Users take the slide holder off a microscope's stage to clean under it, or to lay a larger specimen there. Two of these fix it and are undone without tools. Heights count from the holder's top face.

- Holder: aluminium, 3 mm thick, with 3.4 mm holes.
- Below it: a brass bar with M3 x 0.5 threads. A stop pin passes underneath, so nothing may go deeper than 4.8 mm into the bar.
- Objectives swing over the holder and leave 7.6 mm of height.
- Fingers tighten it with about 200 N mm.
- It is handled often, wiped with 70% ethanol and touched by immersion oil.
- 6,000 a year, two on each instrument.

Fingers need a head that they can hold, and the objectives allow 7.6 mm. The head is 7.5 mm high. Its grip is 8 mm across, and the last millimetre tapers to 6 mm, which gives the rim more clearance from the objectives.

A smooth grip would miss the 200 N mm. Each of two fingers must pull 200 / 8 = 25 N round the rim, which at a friction of 0.3 takes a pinch of 25 / 0.3 = 83 N, more than most fingertips manage, and oil makes it worse. So the grip has a knurl from z = 3.5 to 6.5, 8 mm across its crests. These bite into the skin: if that doubles the hold to 0.6, the pinch falls to 25 / 0.6 = 42 N, which most fingers manage. Its 48 ridges run lengthwise, square to the fingers' pull, 0.5 mm apart and 0.22 mm high.

At the bottom a flange, 7 mm across and 1 mm thick, spreads the clamping force round the 3.4 mm hole. A 4.5 mm neck joins it to the grip.

The shank is 7 mm long. Less the 3 mm holder, 4 mm enters the bar: eight turns of M3, and 0.8 mm short of the limit. Under the flange, a 1 mm relief of 2.3 mm diameter gives the threading tool room to run out. It is also the weakest section. Hand torque pulls with 200 / (0.2 x 3) = 333 N, or 333 / 4.15 = 80 MPa, which C360 bears.

Apart from that knurl the whole screw is round, so it is turned from bar and knurled in one go. Chrome protects the brass from fingers and wiping.

The model, in OpenSCAD:

```openscad
// Holder screw.

$fn = 96;

edge = 0.3;        // breaks the square outer corners
neck_edge = 0.12;  // the same, on the narrow step from the thread to the relief
ridges = 48;       // of the knurl, 0.5 apart
ridge_h = 0.22;    // leaves their crests 0.1 wide

// Half of the outside, as (r, z) corners from the bottom upward
outside = [
    [0, -7],

    // diameter 3, up to z = -1
    [1.5 - edge, -7],
    [1.5, -7 + edge],
    [1.5, -1 - neck_edge],
    [1.5 - neck_edge, -1],

    // diameter 2.3, up to z = 0
    [1.15, -1],
    [1.15, 0],

    // diameter 7, up to z = 1
    [3.5 - edge, 0],
    [3.5, edge],
    [3.5, 1 - edge],
    [3.5 - edge, 1],

    // diameter 4.5, up to z = 3
    [2.25, 1],
    [2.25, 3],

    // diameter 8, up to z = 6.5, then tapering to 6 at z = 7.5
    [4 - edge, 3],
    [4, 3 + edge],
    [4, 6.5],
    [3, 7.5],

    [0, 7.5]
];

difference() {
    rotate_extrude()
        polygon(outside);

    // The knurl's grooves, from z = 3.5 to 6.5, where they run out into the taper
    for (k = [0 : ridges - 1])
        rotate((k + 0.5) * 360 / ridges)
            translate([4 - ridge_h, 0, 3.5])
                rotate(-45)
                    cube([1, 1, 3.5]);
}
```
